A robot's upper arm needs a light link from the arm-twist joint to the elbow, open enough for a fitter to reach the cable that runs up its middle. With z = 0 on the twist joint's output face, that output is a disc 52 mm across with twelve M2.5 threads on a 47 mm circle, and nothing may reach more than 2 mm behind the face; the elbow's axis runs along x at z = 194, in a round body of up to 70 mm diameter, slimmer from x = -27 to 19, where flat pads stand out to y = ±34.5 from z = 180 to 208, each with M3 threads at x = 0 and ±10, z = 185 and 203, and on the +y side two 3 mm dowels at x = ±10, z = 194. The link takes 26 N m of bending and 30 N m of peak twist, the forearm folds closely past the pads, and 100 are needed a year.

Bending and twist together suit a tube, so I turn the link from thick 6061-T6 tube, down to 60 mm outside and 53 mm inside. The bore just clears the screw heads, which reach 51.5 mm. A rim 1.5 mm deep centres the foot on the 52 mm disc.

Three rows of five windows, 27 × 42 mm, give access and save weight. The bars between them taper from 9.7 mm wide outside to 5 mm inside. At 30 N m each takes 30 / (5 × 0.0283) = 212 N sideways. With 10.5 mm corner radii only 21 mm of a bar is straight, and the bending stress at its outer edges is 212 × 10.5 / 26 = 86 MPa. Square corners would double that.

Toward the elbow the tube flares to 81 mm and is milled into two tongues, 30 mm wide and 4 mm thick. The gap between them starts at z = 158, 1 mm clear of the elbow's body. Countersunk holes keep the heads flush for the passing forearm.

The part in CadQuery (millimetres):

```python
"""Upper arm cage."""

import cadquery as cq

J3_TO_J4 = 194
DOWEL_FIT = 0.02  # a dowel's hole is so much under size in one piece, and over in the other
LEAD, FORK_LEAD = 0.3, 0.8  # lead-in chamfers
CLEARANCE = {1.6: 1.8, 2: 2.3, 2.5: 2.8, 3: 3.4, 4: 4.5, 5: 5.5, 8: 9}
CAP_HEAD = {1.6: 3, 2: 3.8, 2.5: 4.5, 3: 5.5, 4: 7, 5: 8.5, 8: 13}
SUNK_HEAD = 2.24  # ISO 10642, in diameters

disc, bolt, bolt_pcd = 52, 2.5, 47
opening = bolt_pcd - CAP_HEAD[bolt] - 2
pad, pad_screw = 34.5, 3

PILOT_DEPTH, TONGUE, PAD_PLAY = 1.5, 4, 0.02
WINDOW_ANGLES = range(-90, 270, 72)
od, bore, floor = 60, 53, 4
flare, big, tip = (155, 174), 81, 208
rows, window = [27, 79, 131], (27, 42, 10.5)

outer = pad + TONGUE
inner = pad + PAD_PLAY

fork_profile = [
    (opening / 2, floor),
    (opening / 2, 0),
    (disc / 2, 0),
    (disc / 2, -PILOT_DEPTH + LEAD),
    (disc / 2 + LEAD, -PILOT_DEPTH),
    (od / 2 - 0.5, -PILOT_DEPTH),
    (od / 2, -PILOT_DEPTH + 0.5),
    (od / 2, flare[0]),
    (big / 2, flare[1]),
    (big / 2, tip),
    (bore / 2, tip),
    (bore / 2, floor),
]

side = (
    cq.Workplane("XZ")
    .polyline([(42, -10), (42, 156), (15, 178), (15, tip), (-15, tip), (-15, 178), (-42, 156), (-42, -10)])
    .close()
    .extrude(outer, both=True)
    .edges("|Y and >Z")
    .fillet(5)
    .edges("|Y")
    .edges(cq.selectors.BoxSelector((-16, -1, 177), (16, 1, 179)))
    .fillet(14)
)

fork_gap = (
    cq.Workplane("YZ")
    .polyline([
        (inner, 158),
        (inner, tip - FORK_LEAD),
        (inner + FORK_LEAD + 1, tip + 1),
        (-inner - FORK_LEAD - 1, tip + 1),
        (-inner, tip - FORK_LEAD),
        (-inner, 158),
    ])
    .close()
    .extrude(big, both=True)
    .edges("|X and <Z")
    .fillet(21)
)

eye = cq.Workplane("XY", origin=(0, 0, 172)).box(18, 2 * big, 14).edges("|Y").fillet(5)

part = (
    cq.Workplane("XZ")
    .polyline(fork_profile)
    .close()
    .revolve(360, (0, 0, 0), (0, 1, 0))
    .intersect(side)
    .cut(fork_gap)
    .cut(eye)
)

windows = (
    cq.Workplane("XY")
    .pushPoints([(od / 2, 0, z) for z in rows])
    .box(od / 2, window[0], window[1])
    .edges("|X")
    .fillet(window[2])
)
for a in WINDOW_ANGLES:
    part = part.cut(windows.rotate((0, 0, 0), (0, 0, 1), a))

# flush heads, for the forearm passes over them
for y in (outer, -outer):
    face = cq.Workplane(cq.Plane(origin=(0, y, J3_TO_J4), xDir=(1, 0, 0), normal=(0, y, 0)))
    part = (
        part.copyWorkplane(face)
        .rarray(10, 18, 3, 2)
        .cskHole(CLEARANCE[pad_screw], SUNK_HEAD * pad_screw, 90, TONGUE)
    )

# the dowels, on the +Y side only
part = (
    part.copyWorkplane(cq.Workplane("ZX", origin=(0, outer, J3_TO_J4)))
    .pushPoints([(0, -10), (0, 10)])
    .hole(pad_screw - DOWEL_FIT, TONGUE)
)

# The twelve holes by which a link sits on a module's output.
part = (
    part.copyWorkplane(cq.Workplane("XY", origin=(0, 0, floor)))
    .polarArray(bolt_pcd / 2, 0, 360, 12)
    .hole(CLEARANCE[bolt], floor)
)

result = part
```
